Needed: a threaded edge for thin sheet. A rover's box has 1.5 mm walls and a 2 mm deck on top, too thin to hold threads, and the deck must come off for repairs.

- Sits inside the wall, its top level with the wall's rim
- Each wall is flat inside for 325 mm between bends; positions run from its middle
- Wall: six M3 at ±22.5, ±67.5, ±112.5, 3 mm below the rim
- Deck: five M3 at 0, ±75, ±145, 6.5 mm from the wall's outer face
- On one side of each box two M5 latch posts at ±120, on the same line, pull up with 100 N each
- Room: 12 mm inward from the wall, 8 mm down; only 6.1 mm down at the middle of the latch posts' side, where a strap 26 mm wide lies behind the wall's seam
- One pattern for three sides of two boxes, twelve a year

Threads are the whole job, so I saw the bar from 10 × 6 mm flat stock in 6061 and only drill and tap it. It is 310 mm long and so clears the bends by over 7 mm at each end.

The 10 mm width puts the deck's line of holes in the middle of the bar: 1.5 mm of wall and half of 10 make the 6.5 asked for. The height of 6 puts the wall's screws at mid-height, and gives two M3 diameters of thread from above.

Holes from the side and from the top cross the same metal, so they must miss each other along the bar. The closest pair, M5 at 120 and M3 at 112.5, leaves 7.5 − 2.5 − 1.5 = 3.5 mm. All bars get the M5 holes, so any bar fits any side.

CAD program (OpenSCAD, mm):

```openscad
// Edge bar. Its origin is at mid-length, on the wall's inner face (1.5 mm in from the outer face) and level with the rim; y runs inward, z up.

$fn = 96;

// edge bars behind the rows of screws
BAR_L = 310;
BAR_W = 10;
BAR_H = 6;
BAR_SIDE_SCREWS = [-112.5, -67.5, -22.5, 22.5, 67.5, 112.5];
BAR_TOP_SCREWS = [-145, -75, 0, 75, 145];
KNOB_X = 120;
eps = 0.01;

// Holes down through the bar, midway across its width
module top_holes(xs, d) {
    for (x = xs)
        translate([x, BAR_W / 2, -BAR_H - eps])
            cylinder(d = d, h = BAR_H + 2 * eps);
}

// Holes across the bar, at mid-height
module side_holes(xs, d) {
    for (x = xs)
        translate([x, -eps, -BAR_H / 2])
            rotate([-90, 0, 0])
                cylinder(d = d, h = BAR_W + 2 * eps);
}

module edge_bar() {
    difference() {
        translate([-BAR_L / 2, 0, -BAR_H])
            cube([BAR_L, BAR_W, BAR_H]);
        side_holes(BAR_SIDE_SCREWS, 3);
        top_holes(BAR_TOP_SCREWS, 3);
        top_holes([KNOB_X, -KNOB_X], 5);
    }
}

edge_bar();
```
